We need a mount that holds a planetary gearbox on a gantry carriage and lets the fitter set the play between its pinion and a rack below. The gearbox has a 90 mm square flange, 10 mm thick, an 80 mm pilot 10 mm long, and four M6 clearance holes on a 100 mm circle at 45 degrees. The carriage plate has an upright slot-shaped window, 83 mm wide and 91 mm high, centred 2 mm above the gearbox axis, and four M8 threads on 96 x 144 mm (width x height), centred on the axis. A bar on the carriage, its top edge 94 mm below the axis, holds an upright M5 screw 5 mm out from the plate's face; this screw pulls the mount down, and a lock nut 4.7 mm high secures it on the bar's top edge. The pinion pushes with 400 N along the rack and 154 N away from it. 150 a year, indoors.

Play is set by moving the gearbox up or down, so the mount is a flat plate that slides on the carriage. It is 124 x 172 mm and 10 mm thick, as deep as the gearbox's pilot, which therefore centres over its full length without standing out behind.

Four upright slots, 9 mm wide, let the M8 screws shift 3 mm each way. They lie above and below the gearbox flange, where a key reaches them. The lower edge ends 8 mm above the bar, which leaves just over 3 mm above the lock nut for the 3 mm of travel, and has an M5 thread in mid-thickness for the draw screw.

The gearbox screws enter from the back and are countersunk, because a proud head would keep the mount off the carriage.

I mill it from 6061-T6, bore the seat to 80 H7 and anodise it.

The model, in build123d:

```python
"""X mount, drawn lying flat.

The origin is on the gearbox axis, in the face that lies on the carriage. On the machine +y is up and +z points
away from the carriage, so FRONT is the lower edge and DOWN is the back.
"""

import math
from collections import namedtuple
from build123d import *

Metric = namedtuple("Metric", "pitch clear counterbore head key")
METRIC = {3: Metric(0.5, 3.4, 6.5, 5.5, 2.5), 4: Metric(0.7, 4.5, 8, 7, 3), 5: Metric(0.8, 5.5, 9.5, 8.5, 4),
          6: Metric(1, 6.6, 11, 10, 5), 8: Metric(1.25, 9, 14, 13, 6), 10: Metric(1.5, 11, 18, 16, 8),
          12: Metric(1.75, 13.5, 20, 18, 10), 16: Metric(2, 17.5, 26, 24, 14)}
LEAD_IN = 0.5
DOWEL_SLOT_TRAVEL = 2
FRONT = (0, -1, 0)
UP = (0, 0, 1)
DOWN = (0, 0, -1)
Holes = namedtuple("Holes", "name kind way points d depth through pitch head sink", defaults=(0, 0, 0))


def tapped(name, way, points, m, depth, through=False, pitch=None):
    return Holes(name, "tap", way, points, m, depth, through, pitch or METRIC[m].pitch)


def countersunk(name, way, points, m, depth):
    return Holes(name, "countersink", way, points, METRIC[m].clear, depth, True, 0, 2.24 * m + 0.4, 0.2)


def drilled(name, way, points, d, depth, through=True):
    return Holes(name, "drill", way, points, d, depth, through)


def core_d(holes):
    """The stock drill that goes before the tap."""
    return round(holes.d - holes.pitch + 0.01, 1)


def drill_depth(holes):
    """A blind thread is drilled three pitches deeper."""
    return holes.depth + (0 if holes.through else 3 * holes.pitch)


def seats(holes, lift=0):
    """Where the screws of a pattern bear."""
    return [Location(Plane(p, z_dir=holes.way)) * Pos(0, 0, lift - holes.sink) for p in holes.points]


def cut_dowel_slot(h):
    first, last = map(Vector, h.points)
    mouth = Plane((first + last) / 2, last - first, h.way)
    for wide, depth, taper in ((h.d, h.depth, 0), (h.d + 2 * LEAD_IN, LEAD_IN, 45)):
        with BuildSketch(mouth) as outline:
            SlotCenterToCenter(DOWEL_SLOT_TRAVEL, wide)
        extrude(outline.sketch, amount=-depth, taper=taper, mode=Mode.SUBTRACT)


def cut_holes(*patterns):
    """Hole features in the part that is being built."""
    for h in patterns:
        if h.kind == "slot":
            cut_dowel_slot(h)
            continue
        with Locations(*seats(h, h.sink)):
            if h.kind == "counterbore":
                CounterBoreHole(h.d / 2, h.head / 2, h.sink, h.depth)
            elif h.kind == "countersink":
                CounterSinkHole(h.d / 2, h.head / 2, h.depth, 90)
            elif h.kind == "ream":
                CounterSinkHole(h.d / 2, h.d / 2 + LEAD_IN, h.depth, 90)
            elif h.kind == "tap" and not h.through:
                CounterBoreHole(core_d(h) / 2, h.d / 2, h.depth, drill_depth(h))
            else:
                Hole(h.d / 2, h.depth)


def row(count, pitch, middle=0):
    return [middle + (k - (count - 1) / 2) * pitch for k in range(count)]


def both(*sizes):
    return [way * size for size in sizes for way in (-1, 1)]


def grid(xs, ys, zs):
    """Rows of points, run to and fro."""
    return [(x, y, z) for j, (y, z) in enumerate((y, z) for y in ys for z in zs) for x in (xs if j % 2 == 0 else xs[::-1])]


def polar(r, angles, z):
    return [(r * math.cos(math.radians(a)), r * math.sin(math.radians(a)), z) for a in angles]


GEARBOX_FLANGE_T = 10
PILOT_D = 80
GEARBOX_PCD = 100
GEARBOX_BOLTS = drilled("gearbox", UP, polar(GEARBOX_PCD / 2, (45, 135, 225, 315), GEARBOX_FLANGE_T), METRIC[6].clear, GEARBOX_FLANGE_T)
MOUNT_T = 10
SLOT_W = METRIC[8].clear
X_MOUNT_W = 124
X_MOUNT_H = 172
X_SLOT_X = 96
X_SLOT_Y = 144
X_SLOT_TRAVEL = 6
MOUNT_SCREWS = countersunk("gearbox", DOWN, [(x, y, 0) for x, y, _ in GEARBOX_BOLTS.points], 6, MOUNT_T)
DRAW_HOLE = tapped("draw screw", FRONT, [(0, -X_MOUNT_H / 2, MOUNT_T / 2)], 5, 14)
X_SLOTS = [[(x, y + travel) for travel in both(X_SLOT_TRAVEL / 2)] for x, y, _ in grid(row(2, X_SLOT_X), row(2, X_SLOT_Y), [0])]


def slot(ends, wide):
    """Cuts a slot in the sketch that is being drawn."""
    SlotCenterPoint((Vector(ends[0]) + Vector(ends[1])) / 2, ends[1], wide, mode=Mode.SUBTRACT)


wide = X_MOUNT_W
high = X_MOUNT_H
slots = X_SLOTS
holes = [MOUNT_SCREWS, DRAW_HOLE]

with BuildPart() as mount:
    with BuildSketch():
        Rectangle(wide, high)
        for ends in slots:
            slot(ends, SLOT_W)
    extrude(amount=MOUNT_T)
    with Locations((0, 0, MOUNT_T)):
        CounterSinkHole(PILOT_D / 2, PILOT_D / 2 + LEAD_IN, MOUNT_T, 90)  # 80 H7 for the gearbox pilot
    cut_holes(*holes)

result = mount.part
```
